- Job: carries three planet gears and passes their torque to the output shaft of a stair climber's reducer.
- Datum: the carrier's face towards the planets. The planets are 25 mm wide and end 0.5 mm in front of it.
- Planet pins: hardened, 8 mm, on a radius of 22.8 mm at 0°, 120° and 240°, running 10 mm past the datum.
- Shaft: 22.03 mm, with a 6 × 6 × 28 key from 2.5 to 30.5 mm behind the datum.
- Shaft bearing: a shim of 26 mm outside diameter lies 33 mm behind the datum, with the bearing 0.5 mm beyond. Only the inner ring, 27 mm across, may be touched.
- Ring gear round the planets: 61 mm across the tips of its teeth, which end 1 mm behind the datum.
- Torque: 112 N m rated, 224 N m at the current limit, at 18 rpm, in grease.
- 300 a year.

The key decides the material. At 224 N m it presses with 20.4 kN on 2.5 × 22 mm of keyway, or 370 MPa. Mild steel would yield, so I use 42CrMo4.

The part is turned from bar. The flange is 58 mm across, which clears the ring gear's teeth by about 1.5 mm a side. It is 10 mm thick to give the pins their full seat. The three holes are reamed to 7.98 mm in a jig, so the pins press in.

Behind the flange, a 35 mm hub leaves 3.7 mm over the keyway. It runs on to the bearing, so the carrier also serves as the spacer that locates the shaft. Its last millimetre steps down to 26.5 mm, which keeps it off the bearing's outer ring.

The 22 mm bore presses on the shaft. The keyway runs right through, so it can be broached in one pull.

The part in build123d (millimetres):

```python
"""Planet carrier."""

import functools
import math
from build123d import *

def sin(degrees):
    return math.sin(math.radians(degrees))


def cos(degrees):
    return math.cos(math.radians(degrees))


def polar(radius, degrees, centre=(0, 0)):
    return centre[0] + radius * cos(degrees), centre[1] + radius * sin(degrees)


LEAD_IN = 0.5
PLANET_MODULE = 0.8
SUN_TEETH = 36
PLANET_TEETH = 21
PLANET_R = PLANET_MODULE * (SUN_TEETH + PLANET_TEETH) / 2
PLANET_ANGLES = (0, 120, 240)
SHAFT_D = 22
CARRIER_X = 35
CARRIER_D = 58
PLANET_PIN = 8
CAP_X = 71  # the reducer's end face; like CARRIER_X, measured from the middle of the output shaft
UNDER = (Align.CENTER, Align.CENTER, Align.MAX)
piece = functools.cache


def outline(*corners):
    """A face through corners (x, y) or (x, y, fillet radius)."""
    edges, ends = [], []
    for before, corner, after in zip(corners[-1:] + corners[:-1], corners, corners[1:] + corners[:1]):
        tip, radius = Vector(corner[:2]), corner[2] if len(corner) > 2 else 0
        back, on = (Vector(before[:2]) - tip).normalized(), (Vector(after[:2]) - tip).normalized()
        half = back.get_angle(on) / 2
        ends.append((tip + back * (radius * cos(half) / sin(half)), tip + (back + on).normalized() * (radius / sin(half) - radius), tip + on * (radius * cos(half) / sin(half)), radius))
    for (start, middle, end, radius), following in zip(ends, ends[1:] + ends[:1]):
        if radius:
            edges.append(Edge.make_three_point_arc(start, middle, end))
        if (following[0] - end).length > 1e-6:
            edges.append(Edge.make_line(end, following[0]))
    face = Face(Wire(edges))
    return face if face.normal_at().Z > 0 else -face


def half_section(outside, inside=None, edge=LEAD_IN):
    """Half the section of a turned piece. Each list is z, diameter, z, diameter ... z; outer corners are chamfered."""
    def side(steps):
        return [(steps[k] / 2, steps[k + end]) for k in range(1, len(steps), 2) for end in (-1, 1)]

    ring = side(outside) + side(inside or [outside[0], 0, outside[-1]])[::-1]
    corners = []
    for a, b, c in zip(ring[-1:] + ring[:-1], ring, ring[1:] + ring[:1]):
        back, on = Vector(a) - Vector(b), Vector(c) - Vector(b)
        if edge and b[0] > 0 and on.cross(back).Z > 0 and min(back.length, on.length) >= 2.5 * edge:
            corners += [tuple(Vector(b) + way.normalized() * edge)[:2] for way in (back, on)]
        else:
            corners.append(b)
    return Plane.XZ * outline(*corners)


def drilled(diameter, depth):
    """A hole down from each of the current locations."""
    Cylinder(diameter / 2, depth, align=UNDER, mode=Mode.SUBTRACT)


def hub_keyway(bore, width, depth, length):
    """DIN 6885, on +x."""
    Box(bore / 2 + depth, width, length, align=(Align.MIN, Align.CENTER, Align.MIN), mode=Mode.SUBTRACT)


CAP_IN = 3
SHOULDER_X = CAP_X - CAP_IN
SHAFT_KEY = (6, 2.8)
CARRIER_L = SHOULDER_X - CARRIER_X
PIN_SEAT = PLANET_PIN - 0.02
PLANET_SPOTS = [polar(PLANET_R, angle) for angle in PLANET_ANGLES]


@piece
def make_planet_carrier():
    with BuildPart() as carrier:
        revolve(half_section([0, CARRIER_D, 10, 35, CARRIER_L - 1, 26.5, CARRIER_L], [0, SHAFT_D, CARRIER_L]), Axis.Z)
        hub_keyway(SHAFT_D, *SHAFT_KEY, CARRIER_L)
        with Locations(*((*spot, 10) for spot in PLANET_SPOTS)):
            drilled(PIN_SEAT, 10)
    return carrier.part


result = make_planet_carrier()
```
